Winding a pocket watch turns this shaft, which coils the mainspring inside its barrel; while the watch runs, the shaft stands and the barrel turns on it. Heights are from the plate's floor. Bearings: a Ø1.1 hole in the plate, from 0 down to −1.05, and a Ø1.7 hole in the bridge, from 2.4 to 2.8. The barrel has Ø2 holes at 0.2 to 0.7 and 2.0 to 2.25, and is hollow between them. The spring, 0.16 thick and 1.2 high, has an eye 0.6 high centred at 1.35. Above the bridge a ratchet wheel drives through a 1.25 square hole from 2.85 to 3.37, held by an M1 × 0.2 nut from 3.47 to 4.47. Torque is 13 N mm daily and 67 N mm when forced. 5,000 a year are wanted.

Steps along one axis, with a square and a hook, suit cold heading: the blank is headed from boron steel wire, trimmed to the hook, thread-rolled, hardened, and ground on pivots and shoulders.

The core is Ø3.6, so the 0.16 spring isn't bent too sharply. Its hook stands 0.18 proud, just over the spring's thickness, so the next coil lies almost flat. It is 0.5 high, for the 0.6 eye.

The core is 1.26 long in a 1.3 space, which gives the barrel 0.04 of end shake. Ø1.98 journals carry the barrel. The pivots are Ø1.08 and Ø1.68, 0.02 under their holes, and the outer shoulders leave 0.06 between plate and bridge.

The square is 1.2 across, and its corners just reach the pivot's diameter, so it passes through the bridge. At 67 N mm it sees 67/(0.208 × 1.2³) = 190 MPa in shear, low for steel at 42 HRC.

CAD program (CadQuery, mm):

```python
"""Barrel arbor. z = 0 lies 1.05 above the plate's floor."""

from math import cos, radians, sin
import cadquery as cq


def at(r, angle):
    return r * cos(radians(angle)), r * sin(radians(angle))


SNUG = 0.02
BARREL_FLOOR = -1.05
DIAL_FLOOR = -2.1
BARREL_ROOF = 1.35
M1 = 1
PITCH = {M1: 0.2}
SHAKE = 0.03
WINDING_SINK = 2.92
LOWER_PIVOT_D = 1.1
LID_Z = 0.95
SPRING_Z = -0.35
ARBOR_D, CORE_D, ARBOR_PIVOT_D, ARBOR_SQUARE, BARREL_SHAKE = 2, 3.6, 1.7, 1.2, 0.04
HOOK_R = 1.98
HOOK_Z = 0.3
HOOK_H = 0.5
HOOK_SPAN = (15, 45)
HUB_Z = 1.8
NUT_T = 0.5
NUT_BOSS = 0.5


def shaft(z, *steps):
    """Diameters one on the other: (diameter, up to this height)."""
    body = cq.Workplane("XY")
    for d, to in steps:
        body = body.union(cq.Workplane("XY", origin=(0, 0, z)).circle(d / 2).extrude(to - z))
        z = to
    return body


ARBOR_END = DIAL_FLOOR + 0.1
ARBOR_STEPS = [(LOWER_PIVOT_D - SNUG, BARREL_FLOOR + SHAKE), (ARBOR_D - SNUG, SPRING_Z + BARREL_SHAKE / 2), (CORE_D, LID_Z - BARREL_SHAKE / 2),
               (ARBOR_D - SNUG, BARREL_ROOF - SHAKE), (ARBOR_PIVOT_D - SNUG, WINDING_SINK - NUT_BOSS - PITCH[M1]), (M1, WINDING_SINK + NUT_T)]
HOOK = [at(CORE_D / 2, HOOK_SPAN[0] + 3), at(HOOK_R, HOOK_SPAN[0]), at(HOOK_R, HOOK_SPAN[0] + 10), at(CORE_D / 2, HOOK_SPAN[1])]

around_square = (
    cq.Workplane("XY", origin=(0, 0, HUB_Z))
    .circle(2)
    .rect(ARBOR_SQUARE, ARBOR_SQUARE)
    .extrude(1)
)
hook = (
    cq.Workplane("XY", origin=(0, 0, HOOK_Z))
    .polyline([(0, 0), *HOOK])
    .close()
    .extrude(HOOK_H / 2, both=True)
)

result = shaft(ARBOR_END, *ARBOR_STEPS).cut(around_square).union(hook)
```
